Design the piston of a double-acting 16 mm air cylinder, 2 to 8 bar, stroke 9.55 mm, four cycles a second. Datum: the face that stops on the cylinder's floor, z up.

1. It carries, from below: a seal 16 x 10 x 1.6 mm; a ring magnet 15 x 10 x 3 mm that signals position and must not shift; a loose guide ring with a 9 mm bore, 2.5 mm high.
2. A washer, 12 mm outside and 1 mm thick, lies on top at z 12.8. It strikes the cylinder's cover at the end of each upward stroke; magnet and guide ring must not feel the blow.
3. The rod's M4 stud reaches 7.2 mm down from z 12.8 and clamps the washer.
4. Air from below enters at the cylinder wall, through a 1.8 mm duct centred at z 1.8 when the piston is down. It must lift the piston from rest.
5. Make 5,000 a year.

Blows from the washer decide the layout above the seal. The magnet sits on a 9.9 mm step, 3.2 mm long, and the guide ring on an 8.97 mm hub, 2.6 mm long. Both steps are longer than what they carry, so the washer strikes through the hub alone. The magnet is bonded down on its shoulder, which fixes the switching point.

The body is 15.7 mm, 0.15 mm off the bore all round. The seal's groove is 10 mm in diameter and 2 mm wide, between 1.5 mm lands.

Below, a 10 mm boss, 2 mm high, takes the stop and leaves a ring-shaped space where the air enters. A slot 1.5 mm wide across the boss lets air under it, and also takes a screwdriver for assembly.

Every face is round but that slot, so the piston is turned from 6061-T6. The M4 thread is 8 mm deep, and 2.4 mm of metal remains between its drill hole and the slot.

CAD program (FreeCAD, mm):

```python
"""Piston."""

import FreeCAD as App
import Part
from FreeCAD import Vector

TAP_DRILL = {2: 1.6, 3: 2.5, 4: 3.3}
ROD_M = 4
PISTON_D, PISTON_LAND, PISTON_EDGE, PISTON_BOSS_D, PISTON_BOSS_H = 15.7, 1.5, 0.3, 10, 2
PISTON_GROOVE_D, PISTON_GROOVE_W, PISTON_THREAD, PISTON_DRILL = 10, 2, 8, 9.2
DRIVER_SLOT_W, DRIVER_SLOT_DEPTH = 1.5, 1.2
MAGNET_BORE = 10
MAGNET_T = 3
MAGNET_BOND = 0.1
MAGNET_ROOM = 0.2
GUIDE_BORE = 9
GUIDE_H = 2.5
GUIDE_PLAY, GUIDE_END_PLAY = 0.03, 0.1
PISTON_GROOVE_Z = PISTON_BOSS_H + PISTON_LAND
MAGNET_SEAT_D, MAGNET_Z = MAGNET_BORE - MAGNET_BOND, PISTON_GROOVE_Z + PISTON_GROOVE_W + PISTON_LAND
GUIDE_SEAT_D, GUIDE_Z = GUIDE_BORE - GUIDE_PLAY, MAGNET_Z + MAGNET_T + MAGNET_ROOM
PISTON_H = GUIDE_Z + GUIDE_H + GUIDE_END_PLAY


def half_section(*points):
    """A turned piece's section from (diameter, z) points."""
    corners = [Vector(d / 2, 0, z) for d, z in points]
    return Part.Face(Part.makePolygon(corners + corners[:1]))


e, groove_top = PISTON_EDGE, PISTON_GROOVE_Z + PISTON_GROOVE_W
piston = half_section(
    (0, 0), (PISTON_BOSS_D - 2 * e, 0), (PISTON_BOSS_D, e), (PISTON_BOSS_D, PISTON_BOSS_H),
    (PISTON_D - 2 * e, PISTON_BOSS_H), (PISTON_D, PISTON_BOSS_H + e), (PISTON_D, PISTON_GROOVE_Z),
    (PISTON_GROOVE_D, PISTON_GROOVE_Z), (PISTON_GROOVE_D, groove_top), (PISTON_D, groove_top),
    (PISTON_D, MAGNET_Z - e), (PISTON_D - 2 * e, MAGNET_Z), (MAGNET_SEAT_D, MAGNET_Z), (MAGNET_SEAT_D, GUIDE_Z),
    (GUIDE_SEAT_D, GUIDE_Z), (GUIDE_SEAT_D, PISTON_H - e), (GUIDE_SEAT_D - 2 * e, PISTON_H), (0, PISTON_H),
).revolve(Vector(0, 0, 0), Vector(0, 0, 1), 360)

top, down = Vector(0, 0, PISTON_H), Vector(0, 0, -1)
piston = piston.cut(Part.makeCylinder(ROD_M / 2, PISTON_THREAD, top, down))
piston = piston.cut(Part.makeCylinder(TAP_DRILL[ROD_M] / 2, PISTON_DRILL, top, down))
# The driver slot also lets the air in under the boss
piston = piston.cut(Part.makeBox(PISTON_D, DRIVER_SLOT_W, DRIVER_SLOT_DEPTH,
                                 Vector(-PISTON_D / 2, -DRIVER_SLOT_W / 2, 0)))

result = piston
Part.show(result)
```
